One shaft carries both legs of a toy robot and is put in last, from the left. Measured from the body's middle, it passes 5.1 mm bores in the pelvis walls, 16.2 to 17.8 mm out on each side. Each leg swings ±10° in the pelvis, one forward as the other goes back, so the left thigh swings ±20° on the shaft, in a 5.1 mm bore from 18.1 to 36.3 mm, with a 6.9 mm counterbore beyond, about 3 mm deep at its middle. The right thigh has the same bore to 29.5 mm, then a blind plastic seat that narrows from 4.6 to 4.47 mm and ends at 36.4 mm; there the shaft must be held against turning and pulling out. A child's push on a foot loads one thigh with 207 N. The toy is used in dry rooms, and 200,000 shafts are made a year.

At this volume a headed wire part beats turning: the head forms in one blow and no bar is cut away. The steel is 23MnB4, nickel-plated against rust.

The shank is 5 mm. With 207 N acting at the middle of the thigh's bore, 10 mm from the middle of the pelvis wall, it sees 2,070 / 12.3 = 170 MPa.

The gripping end has to travel through every running bore first. It is therefore stepped down to 4.5 mm over 7.2 mm and knurled to about 4.7, which clears the 5.1 mm bores and still bites in the 4.47 mm seat. The tip stops on the seat's floor. That sets the head 0.1 mm off the left thigh, so the leg is kept on but swings freely. The head is 6.4 mm across and 1.2 thick, and sinks into the counterbore.

The part in CadQuery (millimetres):

```python
"""Hip shaft. Along Z, head up; the knurled tip is pressed into the right thigh, down to the seat's floor."""

import cadquery as cq

LEAD_IN = 0.3
SHAFT_D, SHAFT_HALF, SHAFT_HEAD, SHAFT_TIP = 5, 36.4, (6.4, 1.2), (4.5, 7.2)  # the knurled tip is thinner than the bores that it passes


def hip_shaft_profile():
    r, (head_d, head_h), (tip_d, tip_l) = SHAFT_D / 2, SHAFT_HEAD, SHAFT_TIP
    tip = ((0, 0), (tip_d / 2 - LEAD_IN, 0), (tip_d / 2, LEAD_IN), (tip_d / 2, tip_l), (r, tip_l + LEAD_IN))
    head = ((r, 0), (head_d / 2, 0), (head_d / 2, head_h - LEAD_IN), (head_d / 2 - LEAD_IN, head_h), (0, head_h))
    return [*((x, z - SHAFT_HALF) for x, z in tip), *((x, z + SHAFT_HALF) for x, z in head)]


shaft = cq.Workplane("XZ").polyline(hip_shaft_profile()).close().revolve(360, (0, 0), (0, 1))

result = shaft
```
